- Gives a 70 g solar toy its grip on smooth, dry floors; the drive has only about 0.1 N to spend.
- The axle runs 13.75 mm above the floor.
- The tyre goes on a rigid hub by hand or with a simple tool. Datum: the wheel's outer face, depths inward.
  - 0 to 0.9 mm: lip of 18.4 mm diameter
  - 0.9 to 1.9 mm: flange of 19.6 mm, with four notches, each 2 mm wide and cut in to 18.5 mm
  - 1.9 to 9.5 mm: rim, 17.8 mm tapering to 17.4
- The mudguard leaves room for a radius of 14.5 mm.
- It passes on up to 3.4 mN m without slipping on the hub, and bears 12.5 N when a child leans on the toy.
- Four per toy, 400,000 a year.

Grip on a smooth floor calls for a soft material, and TPE can be moulded on ordinary machines and stretched over the hub. The axle's height fixes the outside at 27.5 mm.

Both beads are 0.5 mm smaller than the rim under them, so they hold by tension. A groove behind the lip closes over the hub's flange, and four tongues in it fill the flange's notches. The torque goes through those tongues.

A solid tyre would add more than 1 g a wheel, so it is hollow between the beads. The inside is 24.8 mm across, which leaves a tread of 1.35 mm. The inner bead is 1.3 mm thick.

The hollow needs a separate plug in the mould. Two cups part on the middle of the tread, and the soft tyre is stretched off the plug. Each shoulder has 44 small notches, and two shallow grooves run round the tread. The gate is on the inner sidewall, out of sight.

The part in build123d (millimetres):

```python
"""Tyre."""

import functools
from build123d import *

TYRE_D, TYRE_W = 27.5, 9.5
LIP_D, LIP_T = 18.4, 0.9
RIM_D, RIM_TAPER = 17.8, 0.2  # under the tyre
FLANGE_D, FLANGE_KEYS, FLANGE_KEY_W = 19.6, 4, 2  # a notched ring holds the tyre on and drives it
DISC_SINK, DISC_T = 0.7, 1.2
TYRE_STRETCH = 0.5  # both beads are so much smaller than the rim
TYRE_SHOULDER, TYRE_BEAD, TYRE_HOLLOW_D, TYRE_HOLLOW_R = 1.5, 1.3, 24.8, 1  # hollow inside
TREADS, TREAD_W, TREAD_L, TREAD_DEEP = 44, 0.6, 2.4, 0.4
GROOVE_AT, GROOVE_W = 1.3, 0.6
SIDE_RING_R, SIDE_RING_W = 11.7, 0.4
WIDE = 50


def outline(*points):
    """A face with straight sides."""
    with BuildSketch() as sketch:
        with BuildLine():
            Polyline(*points, close=True)
        make_face()
    return sketch.sketch


def oblong(x0, x1, y0, y1, radius=0):
    with BuildSketch() as sketch:
        with Locations(((x0 + x1) / 2, (y0 + y1) / 2)):
            if radius:
                RectangleRounded(abs(x1 - x0), abs(y1 - y0), radius)
            else:
                Rectangle(abs(x1 - x0), abs(y1 - y0))
    return sketch.sketch


def across(face, y0=-WIDE, y1=WIDE):
    """A side view (x, z) drawn from y0 to y1."""
    with BuildPart() as solid:
        extrude(Plane.XZ.offset(-y0) * face, abs(y1 - y0), dir=(0, y1 - y0, 0))
    return solid.part


FLANGE_Z = -DISC_SINK - DISC_T  # the back of the hub's disc and of its flange


def flange_keys():
    """The notches of the hub's flange, which the tyre fills."""
    with BuildPart() as keys:
        with BuildSketch(Plane.XY.offset(FLANGE_Z)):
            with PolarLocations(0, FLANGE_KEYS, start_angle=180 / FLANGE_KEYS):
                add(oblong(LIP_D / 2 + 0.05, FLANGE_D / 2 + 0.5, -FLANGE_KEY_W / 2, FLANGE_KEY_W / 2))
        extrude(amount=-FLANGE_Z - LIP_T)
    return keys.part


@functools.cache
def make_tyre():
    """Outer face at z = 0, as on the hub."""
    r, hollow, mid = TYRE_D / 2, TYRE_HOLLOW_D / 2, -TYRE_W / 2
    lip, flange, bore = LIP_D / 2, FLANGE_D / 2, (RIM_D - TYRE_STRETCH) / 2
    inner_bead = [(bore - RIM_TAPER, -TYRE_W), (bore - RIM_TAPER, TYRE_BEAD - TYRE_W)]
    outer_bead = [(flange + 0.6, FLANGE_Z - LIP_T), (bore, FLANGE_Z - LIP_T), (bore, FLANGE_Z), (flange, FLANGE_Z), (flange, -LIP_T), (lip, -LIP_T), (lip, 0)]
    tread = [(r - TYRE_SHOULDER + 0.3, -0.2), (r - TREAD_DEEP, TYRE_SHOULDER - 0.2), (r - TREAD_DEEP, TREAD_L), (r + 1, TREAD_L), (r + 1, -0.2)]
    with BuildPart() as tyre:
        with BuildSketch(Plane.XZ) as section:
            add(outline((r, 0), (r, -TYRE_W), *inner_bead, (hollow, TYRE_BEAD - TYRE_W), (hollow, -TYRE_BEAD), (flange + 1.15, -TYRE_BEAD), *outer_bead))
            for x, radius in ((r, TYRE_SHOULDER), (hollow, TYRE_HOLLOW_R)):
                fillet([v for v in section.vertices() if abs(v.X - x) < 0.01], radius)
            with Locations((r, mid - GROOVE_AT), (r, mid + GROOVE_AT)):
                Circle(GROOVE_W / 2, mode=Mode.SUBTRACT)
            with Locations((SIDE_RING_R, 0)):
                Circle(SIDE_RING_W / 2, mode=Mode.SUBTRACT)
        revolve(axis=Axis.Z)
        add(flange_keys())
        for z, way, start in ((0, -1, 0), (-TYRE_W, 1, 180 / TREADS)):  # notches in the shoulders
            block = across(outline(*[(x, z + way * deep) for x, deep in tread]), -TREAD_W / 2, TREAD_W / 2)
            with PolarLocations(0, TREADS, start_angle=start):
                add(block, mode=Mode.SUBTRACT)
    return tyre.part


result = make_tyre()
```
